Hold a robot vacuum's fan down on its rubber mount, and lead its exhaust to the rear vents.

Datum: floor under the robot's centre; x right, y forward, z up.
- Fan: 105 g, 22,000 rpm, 2,000 Pa. Radius 31 about (0, −100). Inlet collar: 35 across, 30 bore, top z 43. Its outlet spans x 8 to 31 and ends at y −131. The blades' tops are at z 40, from radius 13 outward.
- A foam frame, 24.2 x 21 and 6 thick with an 18 x 15 opening, is glued into this part behind the fan's outlet. It closes the gap round the outlet.
- Posts for 2.9 mm screws, tops at z 22: (±29, −72) and (−29, −125).
- Vents: 15 slots, 2.4 x 17, x −28 to 28, centred at z 33. The rear wall's inside radius is about 148; a ledge at z 22 lies below.
- The dust bin sits above: roof at z 47, sides at x ±38, front at y −65.5. A 3 mm ring gasket, 42 across, seals between.

With the bin out, a 12 mm finger must not reach the blades. 100,000 a year; dusty air.

One ABS moulding can be clamp, duct and guard. Its roof lies on the fan's collar at z 43 and, drawn down by three screws, presses the fan into its rubber. The roof is 1.8 mm thick, which leaves 2.2 mm for the 3 mm gasket under the bin: enough squeeze to seal.

The 1.6 mm walls follow the fan with 0.6 mm of room, then run on past its outlet. Behind the fan they widen into a chamber 63 mm across, so the air reaches all 15 vents. These have 15 x 2.4 x 17 = 612 mm² of opening. The walls' rear ends are trimmed to the curve of the body.

Four bars, 1.6 mm wide, cross the 30 mm inlet at x ±3.2 and ±9.5. The gaps between them are at most 4.8 mm. Two bars would leave up to 9.2 mm, too narrow for a straight 12 mm finger, but a tapered one would reach the blades: the standard test finger narrows at 37° to a tip of 2 mm radius, so in a 9.2 mm gap it sinks about 9.4 mm below the roof's top, and the blades start 44.8 − 40 = 4.8 mm below it. That is 4.6 mm too far. In the 4.8 mm gap the finger sinks 2.9 mm and stops 1.9 mm above the blades. The four bars cover 168 of the inlet's 707 mm², which leaves 539 mm² for the air. The test finger is still to be tried on it.

The duct is open below and behind, so the core draws straight down and no slide is needed. The gate is on the roof.

The model, in CadQuery:

```python
"""Fan holder. It presses the fan onto its mount, and runs on to the vents as the exhaust duct."""

import math
import cadquery as cq

WALL = 2
THIN_WALL = 1.6
DEEP_DRAFT, SHUT_OFF = 0.6, 3  # the last is for faces on which a mould's halves shut
CORNER = 0.8
LARGE_CLEAR = 3.2
BODY_R = 150
SEAM_Z = 45
FAN_Y = -100
FAN_R = 31
FAN_TOP_Z = 43
FAN_INLET = 30
HOLDER_Z, HOLDER_SCREWS = 22, [(29, -72), (-29, -72), (-29, -125)]


def ear(at, length, width):
    """A lug that is round about a screw and runs toward the wall that carries it."""
    x, y = at
    plane = cq.Plane(origin=(x, y, HOLDER_Z), xDir=(-x, FAN_Y - y, 0), normal=(0, 0, 1))
    return (
        cq.Workplane(plane)
        .moveTo(0, -width / 2)
        .lineTo(length, -width / 2)
        .lineTo(length, width / 2)
        .lineTo(0, width / 2)
        .threePointArc((-width / 2, 0), (0, -width / 2))
        .close()
        .extrude(WALL)
    )


def exhaust(grow, reach, top, radius):
    """The scroll, and the chamber that spreads its air over all the vents."""
    height = top - HOLDER_Z
    lean = height * math.tan(math.radians(DEEP_DRAFT))
    side, inner = FAN_R + grow, 8 - grow
    back, front = FAN_Y - reach, FAN_Y + grow - 37.6

    scroll = cq.Workplane(obj=cq.Solid.makeCone(side, side - lean, height, cq.Vector(0, FAN_Y, HOLDER_Z)))
    outlet = (
        cq.Workplane("XZ", origin=(0, FAN_Y, 0))
        .polyline([(inner, HOLDER_Z), (side, HOLDER_Z), (side - lean, top), (inner + lean, top)])
        .close()
        .extrude(reach)
    )
    chamber = (
        cq.Workplane("XZ", origin=(0, FAN_Y, 0))
        .polyline([(-side, HOLDER_Z), (side, HOLDER_Z), (side - lean, top), (-side + lean, top)])
        .close()
        .extrude(reach)
        .intersect(
            cq.Workplane("YZ")
            .polyline([(back, HOLDER_Z), (front, HOLDER_Z), (front - lean, top), (back, top)])
            .close()
            .extrude(2 * FAN_R, both=True)
        )
    )
    return scroll.union(outlet.union(chamber)).faces(">Z").edges().fillet(radius)


def within_rear_wall():
    radius, height = BODY_R - 2.3, SEAM_Z - HOLDER_Z
    top_radius = radius - height * math.tan(math.radians(SHUT_OFF))
    return cq.Workplane(obj=cq.Solid.makeCone(radius, top_radius, height, cq.Vector(0, 0, HOLDER_Z)))


def holder_room():
    return exhaust(0.6, 52, FAN_TOP_Z, CORNER)


part = exhaust(2.2, 52, FAN_TOP_Z + 1.8, CORNER + THIN_WALL).intersect(within_rear_wall())
for screw in HOLDER_SCREWS:
    part = part.union(ear(screw, 9, 6.6))
part = part.cut(holder_room())

# four bars keep even a tapered finger off the blades while the bin is away
bars = (
    cq.Workplane("XY", origin=(0, FAN_Y, FAN_TOP_Z))
    .pushPoints([(x, 0) for x in (-9.5, -3.2, 3.2, 9.5)])
    .rect(THIN_WALL, 2 * FAN_INLET)
    .extrude(1.8)
)
inlet = cq.Workplane("XY", origin=(0, FAN_Y, FAN_TOP_Z)).circle(FAN_INLET / 2).extrude(1.8).cut(bars)
part = part.cut(inlet)

screw_holes = (
    cq.Workplane("XY", origin=(0, 0, HOLDER_Z))
    .pushPoints(HOLDER_SCREWS)
    .circle(LARGE_CLEAR / 2)
    .extrude(WALL)
)
result = part.cut(screw_holes)
```
